- Makes one leg of a walking toy robot go back when the other goes forward.
- Datum: the middle of the hip axis; x sideways, z up.
- Pelvis: floor and roof, each 1.5 mm thick, have inner faces at z = -10.5 and z = 14. Both have a 3.4 mm hole on the z axis. The pelvis is split at x = 0 and closes round the part.
- Legs: a lever on each thigh, at x = 18.3 to 20.7 on either side, swings ±12° about the hip axis. Each has a slot 3.2 mm wide, open at the top, with its floor 8.9 mm and its tips 12.6 mm above that axis. It guides over its outer 0.9 mm and flares inward.
- Load: 8.6 N at each slot, both the same way, when a child holds the body and the feet drive on. Lost motion there lets the body lean.
- 100,000 a year, dry, about two swings a second.

Stiffness decides this part. From a hub 10 mm long, each arm is free for 15 mm to the slot. A 3 mm arm in acetal would give by 0.9 mm under 8.6 N; in steel it gives 0.03 mm, even counted from the middle, at 66 MPa. The arms are therefore one steel bar, 3 x 44 mm, and the acetal is moulded round its middle.

Acetal suits the upright post, which turns in plain plastic holes without oil. The post is 4 mm thick and 24.1 mm long, 0.2 mm short of floor and roof at each end. Its 3.2 mm pins have 0.2 mm of play in their holes.

The bar sits 11 mm above the hip axis, so a 12° swing moves it by 2.3 mm and turns the rocker 6.6°. Its ends then still reach x = 21.8, past the slots' outer faces. The 5.2 mm hub leaves 1.1 mm of acetal round the steel.

The part in FreeCAD (millimetres):

```python
"""Rocker."""

import math
import FreeCAD as App
import Part
from FreeCAD import Vector

WALL = 1.5
SHOULDER_DRAFT = 3  # degrees, on the flanges of shafts that lie in the parting
HIP_Z = 134
ROCKER_UP, ROCKER_BAR, ROCKER_PIN_D = 11, (3, 44), 3.2
HIP_BOX = (-19.5, 122, 18, 149.5)


def stepped(steps, along=Vector(1, 0, 0), draft=SHOULDER_DRAFT):
    """A shaft in the parting plane from (diameter, from, to). Its shoulders are drafted by taking plastic away."""
    radii = [0, *(d / 2 for d, _, _ in steps), 0]
    places = [steps[0][1], *(end for _, _, end in steps)]
    profile = []
    for a, b, place in zip(radii, radii[1:], places):
        lean = (b - a) * math.tan(math.radians(draft))
        profile += [along * (place + lean * (r == max(a, b))) + Vector(0, 0, r) for r in (a, b)]
    face = Part.Face(Part.makePolygon(profile + profile[:1]))
    return face.revolve(Vector(0, 0, 0), along, 360)


def rocker_bar():
    d, long = ROCKER_BAR
    return Part.makeCylinder(d / 2, long, Vector(-long / 2, 0, 0), Vector(1, 0, 0))


def rocker():
    """A post on two pins, about the middle of its bar, 11 mm above the hip axis. X is sideways, Y up."""
    low, high = (z - HIP_Z - ROCKER_UP for z in (HIP_BOX[1] + WALL + 0.2, HIP_BOX[3] - WALL - 0.2))
    post = stepped([(ROCKER_PIN_D, low - WALL, low), (4, low, high), (ROCKER_PIN_D, high, high + WALL)], along=Vector(0, 1, 0))
    barrel = stepped([(ROCKER_BAR[0] + 2.2, -5, 5)])
    return post.fuse(barrel).removeSplitter().cut(rocker_bar())


result = rocker()
Part.show(result)
```
